A drone's sensor gimbal hangs from four rubber dampers under the belly, and this plate spreads its weight to them. From the aircraft's centre, nose toward −y, the dampers have M4 threads at (±62, ±66). The gimbal's boom, 44 mm wide and 12 mm thick, comes up from below at y 112 with M4 threads at x ±14. It carries 2.9 kg centred 156 mm ahead of it, which at 2 g bends the plate with 8.9 N m.

A plug 19 mm across hangs down through the plate at (0, 72), with cables beside it. On top stands a circuit board on M3 spacers at (±33, ±25), in a tray screwed at (±33, 0). All must pass a collar opening 226 mm across its flats, notched at the rear to y 123. Forty a year.

Everything fastens from above or below, so a flat plate is enough: 4 mm aluminium 6061-T6, laser-cut and anodised.

The outline is 148 mm wide round the dampers and tapers to 52 mm at the boom, ending at y 118. That leaves 5 mm to the collar's notch.

The largest bending is just ahead of the boom. There a window 56 × 52 mm lets plug and cables through, and about 69 mm of width remains: 8,900 / (69 × 4² / 6) = 48 MPa, far below the yield of 6061-T6.

Four more windows lighten the plate: one near the front edge, one in the middle and one at each side. They leave bands that join the dampers to each other and carry the board's and the tray's screws. Their corners are rounded to 10 mm or more.

CAD program (FreeCAD, mm):

```python
"""Hanger plate. The gimbal hangs from four dampers by this plate"""

import FreeCAD as App
import Part
from FreeCAD import Vector

CLEAR = {3: 3.4, 4: 4.5}
DAMPERS = [(x, y) for x in (-62, 62) for y in (-66, 66)]
HANGER_THICK = 4
GIMBAL_HOLES = [(x, y) for x in (-33, 33) for y in (-25, 25)]
TRAY_SCREWS = [(-33, 0), (33, 0)]
BOOM_WIDE, BOOM_SCREW_X = 44, 14
BOW_Y = 92
HUB = (48, 72, 7)
NECK = 12
FLANGE_Z = -7
ROLL_Y = BOW_Y + HUB[2] - FLANGE_Z


def mirrored(half):
    """The points of a right half, followed by those of the left."""
    return [*half, *[(-x, y) for x, y in half[::-1]]]


def round_corners(plate, radius):
    """The plate with its upright edges rounded."""
    return plate.makeFillet(radius, [e for e in plate.Edges if e.BoundBox.ZLength > HANGER_THICK / 2])


def hole(x, y, diameter):
    return Part.makeCylinder(diameter / 2, HANGER_THICK, Vector(x, y, 0))


def window(x, y, wide, long, radius):
    """A cutter with rounded corners, centred on x, y."""
    box = Part.makeBox(wide, long, HANGER_THICK, Vector(x - wide / 2, y - long / 2, 0))
    return round_corners(box, radius)


tail = ROLL_Y + NECK
points = [Vector(x, y, 0) for x, y in mirrored([(74, -78), (74, 78), (BOOM_WIDE / 2 + 4, tail)])]
outline = Part.Face(Part.makePolygon(points + points[:1]))
part = round_corners(outline.extrude(Vector(0, 0, HANGER_THICK)), 10)

cuts = [hole(x, y, CLEAR[4]) for x, y in DAMPERS]
cuts += [hole(x, y, CLEAR[3]) for x, y in GIMBAL_HOLES + TRAY_SCREWS]
cuts += [hole(s * BOOM_SCREW_X, ROLL_Y + NECK / 2, CLEAR[4]) for s in (-1, 1)]
cuts.append(window(0, 68, 56, 52, 12))                  # for the payload plug and the cables
cuts.append(window(0, -52, 92, 34, 10))
cuts.append(window(0, 0, 50, 54, 10))
cuts += [window(x, 0, 22, 64, 10) for x in (-52, 52)]

result = part.cut(cuts)
Part.show(result)
```
